A toy robot's torso opens into two shells so that arms, head and eye leads can be laid in. This is the rear one. Datum: torso centre, y 0 at the shells' joint, rear positive; mm.

Requirements:
- Front shell: four screw bosses, 5.4 across, end at y −9, at x ±22, z −9 and +10. Screws are 2.6 × 8 pan heads, driven from behind. Lips on its rim reach 1.2 past the joint into this shell, from 1.05 to 2 under the plain outside, from which the shoulder plate stands out 0.7 and the strap 1.25: above z 12.5 beyond x ±14, and below z −11 beyond x ±22.
- Head: a ring 1.8 thick, bore radius 10.7, rests at z 26.4 and presses down with 110 N. It has a 3.4 wide rear notch to radius 11.9.
- Base: a collar 2.4 thick, bore radius 15.7, over a pocket of radius 17.5. It supports the torso at z −19.8 and has a rear notch to radius 16.9.
- Head and torso must not turn.
- Arms: each has pegs 8 deep, centred on the joint, and 3.2 high at z −6.5 and +7.5, with lugs 1.5 above and below whose outer faces lie at x ±31.25. A peg can push rearward with 116 N. The arms' flats lie at x ±34.9.
- Two 0.8 leads pass from neck to waist.
- Yellow, 50,000 a year.

The shell must trap what the front shell holds and carry its share of a 110 N press. ABS, moulded in yellow with a 2 mm wall and drawn to the rear, gives the form and its inner seats in one shot.

Neck and waist are half spigots with a shoulder, a groove and a flange. The head's ring and the base's collar sit in the grooves, so no screws are needed there. A key 3 mm wide and 1.2 mm high in each groove enters the neighbour's notch and stops rotation. Both spigots are hollow for the leads.

Half slots close round the arm pegs with 0.1 mm play. Pads at x ±31.4 back the lugs, so an arm can't be pulled out. Each slot ends 4.1 mm behind the joint, and a peg's 116 N bears there.

Four deep wells reach 9 mm past the joint to the front bosses. They have 1.5° of draft, because their core pins are long.

The part in CadQuery (millimetres):

```python
"""Torso back. It is drawn as a front, with its rear towards -y, and mirrored at the end.

TORSO_Z, NECK_Z, WAIST_Z and ELBOW_Z are heights above the floor; the shell itself is drawn from the torso's centre.
"""

import math
import cadquery as cq

DRAFT, LEAST_DRAFT, DEEP_DRAFT = 0.7, 0.55, 1.5
SEAT_DRAFT = 5  # on the ring faces of neck and waist
FIT = 0.2  # play between mouldings
WALL = 1.6
SHELL_WALL = 2.0
LIP_LENGTH, LIP_INSET = 1.2, 1.05  # the step joint round head, torso and base
LARGE = dict(d=2.6, well=5.4, floor=1.4)
WELL_WALL = 1.2
TORSO_Z = 83
TORSO = dict(half_width=34.7, half_depth=26.2, above=23, below=19.2, full_plan=2.8, full_above=4.6, full_below=4, past=2)
YOKE_Z, YOKE_HEIGHT = 15.6, 0.7  # the shoulder plate overhangs the chest
STRAP_HEIGHT, STRAP_WIDTH = 1.25, 2.3
STRAP_RADIUS, STRAP_Z, STRAP_SPREAD = 15, 0.7, 9  # the U round the chest: middle of the rib, and the angle of its legs
NECK_R, NECK_Z = 12.5, 109.4  # up to the shoulder that the head stands on
NECK_SPIGOT_R, NECK_FLANGE_R, NECK_GROOVE = 10.5, 12.2, 2
WAIST_R, WAIST_Z = 19.5, 63.2
WAIST_SPIGOT_R, WAIST_FLANGE_R, WAIST_GROOVE = 15.5, 17.3, 2.6
KEY_WIDTH, KEY_HEIGHT = 3, 1.2  # clocks head and torso
TORSO_SCREWS, TORSO_JOINT_Y = [(x, z) for x in (-22, 22) for z in (-9, 10)], -9
ELBOW_Z = 73
SHOULDER_YS, SHOULDER_PEG, SHOULDER_LUG = (3.5, 17.5), (8, 3.2), 1.5  # two pegs, each with a lug above and below
SHOULDER_PAD_X = 31.4


def slope(length, angle=DRAFT):
    return length * math.tan(math.radians(angle))


def front(y):
    """A workplane at y that faces -y; its points are (x, z)."""
    return cq.Workplane("XZ", origin=(0, y, 0))


def oval_points(full, count):
    """Points at even steps round an oval of radius 1, from its top."""
    fine = []
    for k in range(1441):
        s, c = math.sin(k * math.pi / 720), math.cos(k * math.pi / 720)
        r = (abs(s) ** full + abs(c) ** full) ** (-1 / full)
        fine.append((r * s, r * c))
    run = [0]
    for p, q in zip(fine, fine[1:]):
        run.append(run[-1] + math.dist(p, q))
    return [next(p for p, length in zip(fine, run) if length > run[-1] * k / count - 1e-3) for k in range(count)]


def bulb(size, inset=0.0):
    """The front of the torso, lofted through ovals; inset gives the faces inside and outside it."""
    past = size["past"]
    a, b = size["half_width"] - inset, size["half_depth"] + past - inset
    above, below = size["above"] - inset, size["below"] - inset
    upper = oval_points(size["full_above"], 40)[10:0:-1]
    if size["full_above"] > 4:  # square shoulders need one more oval to stay flat
        upper = upper[:-1] + [oval_points(size["full_above"], 80)[3]] + upper[-1:]
    rows = [(s, -t * below) for s, t in oval_points(size["full_below"], 40)[1:10]]
    rows += [(s, t * above) for s, t in upper]
    plan = oval_points(size["full_plan"], 20)
    rings = [[cq.Vector(-a * s * u, past + b * s * v, z) for u, v in plan] for s, z in rows]
    return cq.Solid.makeLoft(
        [cq.Wire.assembleEdges([cq.Edge.makeSpline(ring, periodic=True, parameters=list(range(21)))]) for ring in rings]
    )


def slab(x0, x1, y0, y1, z0, z1):
    return cq.Workplane(origin=(x0, y0, z0)).box(x1 - x0, y1 - y0, z1 - z0, centered=False)


def pegs(y, points, d, length, draft=DRAFT):
    """Round features that are d across at y and widen by the draft towards -y."""
    peg = cq.Solid.makeCone(d / 2, d / 2 + slope(length, draft), length).rotate((0, 0, 0), (0, 0, 1), 100)
    return front(y).pushPoints(points).eachpoint(lambda loc: peg.moved(loc), True)


def blocks(y, points, size, height, draft=DRAFT):
    """Oblong features, of that size at y, that narrow by the draft towards -y; a negative height runs towards +y."""
    less = 2 * slope(abs(height), draft)
    block = (
        cq.Workplane()
        .rect(*size)
        .workplane(offset=height)
        .rect(size[0] - less, size[1] - less)
        .loft(ruled=True)
        .val()
    )
    return front(y).pushPoints(points).eachpoint(lambda loc: block.moved(loc), True)


def turned(profile):
    """A ring or plug from its (radius, z) corners."""
    return cq.Workplane("YZ").polyline(profile).close().revolve(360, (0, 0, 0), (0, 1, 0))


def rebate(size, stretches, play):
    """The rebate for the lip of the front shell, along these (x0, x1, z0, z1) stretches of the rim."""
    step = cq.Workplane()
    for x0, x1, z0, z1 in stretches:
        step = step.union(slab(x0 - play, x1 + play, -LIP_LENGTH - play, 1, z0 - play, z1 + play))
    return step.intersect(cq.Workplane(obj=bulb(size, LIP_INSET - 0.75 * play)))


ROOTED = 1.5  # bosses and ribs end this far under the outside
TORSO_LIPS = [(-40, -14, 12.5, 30), (14, 40, 12.5, 30), (-40, -22, -30, -11), (22, 40, -30, -11)]
SHOULDER_ZS = [ELBOW_Z + y - TORSO_Z for y in SHOULDER_YS]
LUG_REACH = SHOULDER_PEG[1] / 2 + SHOULDER_LUG
NECK_BORE_R, WAIST_BORE_R = NECK_SPIGOT_R - WALL, WAIST_SPIGOT_R - WALL


def strap_outline(radius, y):
    """The U on the chest, closed above the shoulders."""
    c, s, rise = math.cos(math.radians(STRAP_SPREAD)), math.sin(math.radians(STRAP_SPREAD)), 30
    low = (radius * c, STRAP_Z - radius * s)
    high = (low[0] + slope(rise - low[1], STRAP_SPREAD), rise)
    return (
        front(y)
        .moveTo(-low[0], low[1])
        .threePointArc((0, STRAP_Z - radius), low)
        .lineTo(*high)
        .lineTo(-high[0], rise)
        .close()
        .val()
    )


def spigot(seat_z, way, outside_r, spigot_r, flange_r, groove):
    """Neck (way 1) or waist (way -1): a shoulder, a groove for the other shell's collar, and a flange."""
    seat = seat_z + way * slope(outside_r - spigot_r, SEAT_DRAFT)
    under = seat + way * groove
    rim = under + way * slope(flange_r - spigot_r, SEAT_DRAFT)
    return turned([(0, 0), (outside_r, 0), (outside_r, seat_z), (spigot_r, seat), (spigot_r, under), (flange_r, rim),
                   (flange_r, rim + way * 1.2), (0, rim + way * (1.2 + slope(flange_r, SEAT_DRAFT)))])


def torso_outside():
    """Half the torso with its shoulder plate, the strap round the chest, the neck and the waist."""
    yoke = cq.Workplane(obj=bulb(TORSO, -YOKE_HEIGHT)).intersect(blocks(2, [(0, YOKE_Z + 9.7)], (90, 20), 35))

    half, less = STRAP_WIDTH / 2, slope(31, LEAST_DRAFT)
    outer = cq.Solid.makeLoft([strap_outline(STRAP_RADIUS + half, 1), strap_outline(STRAP_RADIUS + half - less, -30)], True)
    inner = cq.Solid.makeLoft([strap_outline(STRAP_RADIUS - half, 1), strap_outline(STRAP_RADIUS - half + less, -30)], True)
    strap = (
        cq.Workplane(obj=outer)
        .cut(cq.Workplane(obj=inner))
        .intersect(cq.Workplane(obj=bulb(TORSO, -STRAP_HEIGHT)))
    )

    return (
        cq.Workplane(obj=bulb(TORSO))
        .union(yoke)
        .union(strap)
        .union(spigot(NECK_Z - TORSO_Z, 1, NECK_R, NECK_SPIGOT_R, NECK_FLANGE_R, NECK_GROOVE))
        .union(spigot(WAIST_Z - TORSO_Z, -1, WAIST_R, WAIST_SPIGOT_R, WAIST_FLANGE_R, WAIST_GROOVE))
        .intersect(slab(-100, 100, -100, 0, -100, 100))
    )


def lead_way():
    """The way for the eyes' leads through neck and waist."""
    step = NECK_Z - TORSO_Z - SHELL_WALL
    return turned([(0, -40), (WAIST_BORE_R, -40), (WAIST_BORE_R, 0), (NECK_R - SHELL_WALL, 0), (NECK_R - SHELL_WALL, step),
                   (NECK_BORE_R, step + 0.8), (NECK_BORE_R, 40), (0, 40)])


def shoulder_slots(play):
    """The slots for the shoulder pegs."""
    deep, high = (v / 2 + play for v in SHOULDER_PEG)
    return blocks(-deep, [(x, z) for x in (-45, 45) for z in SHOULDER_ZS], (30, 2 * high), -deep - 5, -DRAFT)


def shoulder_pads():
    return blocks(0, [(s * (SHOULDER_PAD_X + 3), z) for s in (-1, 1) for z in SHOULDER_ZS], (6, 2 * (LUG_REACH + FIT)), 14, -LEAST_DRAFT)


joint = -TORSO_JOINT_Y
inside = (
    pegs(joint, TORSO_SCREWS, LARGE["well"] + 2 * WELL_WALL, 36, DEEP_DRAFT)
    .union(shoulder_pads())
    .intersect(cq.Workplane(obj=bulb(TORSO, ROOTED)))
)

shell = torso_outside()
for z, groove, r in ((NECK_Z, NECK_GROOVE, NECK_SPIGOT_R), (WAIST_Z, -WAIST_GROOVE, WAIST_SPIGOT_R)):
    key_z = z - TORSO_Z + groove / 2 + math.copysign(0.2, groove)
    shell = shell.union(blocks(1 - r, [(0, key_z)], (KEY_WIDTH, abs(groove) + 1), 1 + KEY_HEIGHT))
shell = (
    shell.cut(cq.Workplane(obj=bulb(TORSO, SHELL_WALL)))
    .cut(rebate(TORSO, TORSO_LIPS, FIT))
    .union(inside)
    .cut(lead_way())
    .cut(shoulder_slots(FIT / 2))
)

# Deep seats for screw heads, from the joint face outward.
shell = shell.cut(front(joint).pushPoints(TORSO_SCREWS).circle((LARGE["d"] + 0.2) / 2).extrude(40))
shell = shell.cut(pegs(joint - LARGE["floor"], TORSO_SCREWS, LARGE["well"], 40, DEEP_DRAFT))

result = shell.mirror("XZ")
```
